The pump unit of a rehabilitation glove shows its state through a clear window. Behind the window this part hides everything except the lit signs. Positions from the window's centre, X right, Y up; mm.

- Lies flat between window and diffuser, both 60 x 95 with bowed ends and 14 corners. At most 0.3 deep.
- One seven-segment digit, 30 x 50, centred at (0, 10). The light cells below its segments are 6.2 wide, with walls 1.2 thick, which must not show.
- Four mode signs at X -20.6, from Y 29 down in steps of 10.7.
- Four charge bars at X 20.2, from Y 28.4 down in steps of 3.5.
- Three touch keys, for mode, power and plus, at Y -32 and X -17, 0 and 17. Touch is sensed through the part, so it must not conduct.
- 30,000 a year.

Black PET film 0.25 mm thick blocks the light, fits the gap and lets the touch keys work through it. Printing the window would also do, but a separate film leaves the clear window a plain cut part. The smallest openings are closed shapes about 1 mm wide, too fine for a steel-rule die, so a laser cuts both outline and windows.

The outline follows the window, so no edge shows. The digit's segments are 5.6 mm wide and stand 1.8 mm apart at their mitres. Where the cells lie centred below the segments, that covers the 1.2 mm cell walls between them with 0.3 mm to spare on each side. Along its long edges a segment is 0.6 mm narrower than its cell, which then leaves 0.3 mm on each side there too; a segment as wide as its cell would bare the edge of a wall at any shift of the film. The cells don't all lie so yet. The digit stays 30 x 50, but its cells end at 30 x 50 as well, with nothing to spare round the outside and less than 0.1 mm at the ends of the middle segment. Until they are redrawn, any shift of the film still bares a wall round the outside. The light grid's designer is therefore asked to draw them to 30.6 x 50.6 mm over all, still 6.2 mm wide and 1.2 mm apart, and with walls of at least 1.2 mm round them, so that each lies centred below its segment.

The upper two mode signs are 6.0 mm wide, so that their cells reach 0.3 mm past the signs' left edges; at 6.4 mm it would be only 0.1 mm. The cells below the charge bars reach 0.25 mm past the bars' long edges, so film and cells must be glued in line within 0.25 mm.

The film must stay in one piece. The fields inside the digit hang on those 1.8 mm strips, and the rings of the mode and power signs are broken by bridges at least 1 mm wide, which hold their centres. The charge bars are 4 x 2 mm, and the key signs about 7 mm.

The part in CadQuery (millimetres):

```python
"""Light mask. The origin lies 5 below the centre of the window (here the lens), halfway through the film."""

import math
import cadquery as cq

LENS_WIDTH, LENS_LENGTH, LENS_Y, LENS_CROWN, LENS_CORNER = 60.0, 95.0, 5.0, 6.0, 14.0
FILM = 0.25
DIGIT_Y, DIGIT_WIDTH, DIGIT_HEIGHT, SEGMENT, SEGMENT_GAP = 15.0, 30.0, 50.0, 5.6, 1.8  # a segment is 0.6 narrower than its light cell
SYMBOLS = [(-20.6, 34.0 - 10.7 * k) for k in range(4)]
BARS, BAR = [(20.2, 33.4 - 3.5 * k) for k in range(4)], (4.0, 2.0)
KEYS, KEY_SIZE = [(x, -27.0) for x in (-17.0, 0.0, 17.0)], 7.0


def film(x=0.0, y=0.0):
    """A workplane on the underside of the film, centred on (x, y)."""
    return cq.Workplane("XY", origin=(x, y, -FILM / 2))


def lens_outline():
    half, end = LENS_WIDTH / 2, LENS_LENGTH / 2
    low, high = LENS_Y + LENS_CROWN - end, LENS_Y + end - LENS_CROWN
    return (
        film()
        .moveTo(-half, low)
        .threePointArc((0, LENS_Y - end), (half, low))
        .lineTo(half, high)
        .threePointArc((0, LENS_Y + end), (-half, high))
        .close()
        .extrude(FILM)
        .edges("|Z")
        .fillet(LENS_CORNER)
    )


def segments(gap):
    """The digit's seven bars, a to g, with that gap at their mitres."""
    x, y, s, g = DIGIT_WIDTH / 2, DIGIT_HEIGHT / 2, SEGMENT, gap / math.sqrt(2)
    top = [(-x + s + g, y - s), (x - s - g, y - s), (x - 2 - g, y - 2), (x - 4 - g, y), (-x + 4 + g, y), (-x + 2 + g, y - 2)]
    side = [(x - s, s / 2 + g), (x - s / 2, g), (x, s / 2 + g - 1), (x, y - 4 - g), (x - 2, y - 2 - g), (x - s, y - s - g)]
    waist = [(-x + s + g, -s / 2), (x - s - g, -s / 2), (x - s / 2 - g, 0), (x - s - g, s / 2), (-x + s + g, s / 2), (-x + s / 2 + g, 0)]
    place = lambda bar, i, j: [(i * u, DIGIT_Y + j * v) for u, v in bar]
    return [place(top, 1, 1), place(side, 1, 1), place(side, 1, -1), place(top, 1, -1), place(side, -1, -1), place(side, -1, 1), place(waist, 1, 1)]


def light_mask():
    """Black film under the lens, open where the display and the keys light up."""
    windows = [film().polyline(bar).close().extrude(FILM) for bar in segments(SEGMENT_GAP)]
    windows.append(film().pushPoints(BARS).rect(*BAR).extrude(FILM))

    # automatic
    windows.append(film(*SYMBOLS[0]).rect(6.0, 2.6).extrude(FILM).edges("|Z").fillet(0.6))
    # mirror
    windows.append(film(*SYMBOLS[1]).rarray(3.6, 1, 2, 1).rect(2.4, 3.4).extrude(FILM).edges("|Z").fillet(1.0))
    # hand exercise
    windows.append(film(*SYMBOLS[2]).rect(4, 5).extrude(FILM).edges("|Z").fillet(1.6))
    # gentle
    windows.append(film(*SYMBOLS[3]).slot2D(5.6, 2.6, 40).extrude(FILM))

    # mode
    inside = film(*KEYS[0]).rect(KEY_SIZE - 2.4, KEY_SIZE - 2.4).extrude(FILM).edges("|Z").fillet(0.6)
    windows.append(
        film(*KEYS[0])
        .rect(KEY_SIZE - 0.6, KEY_SIZE - 0.6)
        .extrude(FILM)
        .edges("|Z")
        .fillet(1.4)
        .cut(inside)
        .cut(film(*KEYS[0]).rect(1.0, KEY_SIZE).extrude(FILM))
    )
    # power
    x, y = KEYS[1]
    windows.append(
        film(x, y)
        .circle(KEY_SIZE / 2)
        .circle(KEY_SIZE / 2 - 0.9)
        .extrude(FILM)
        .cut(film(x, y + KEY_SIZE / 3).rect(3, 4).extrude(FILM))
        .union(film(x, y + KEY_SIZE / 3).rect(0.9, 4).extrude(FILM))
    )
    # plus
    windows.append(
        film(*KEYS[2])
        .rect(KEY_SIZE, 1.0)
        .extrude(FILM)
        .union(film(*KEYS[2]).rect(1.0, KEY_SIZE).extrude(FILM))
    )

    mask = lens_outline()
    for window in windows:
        mask = mask.cut(window)
    return mask


result = light_mask()
```
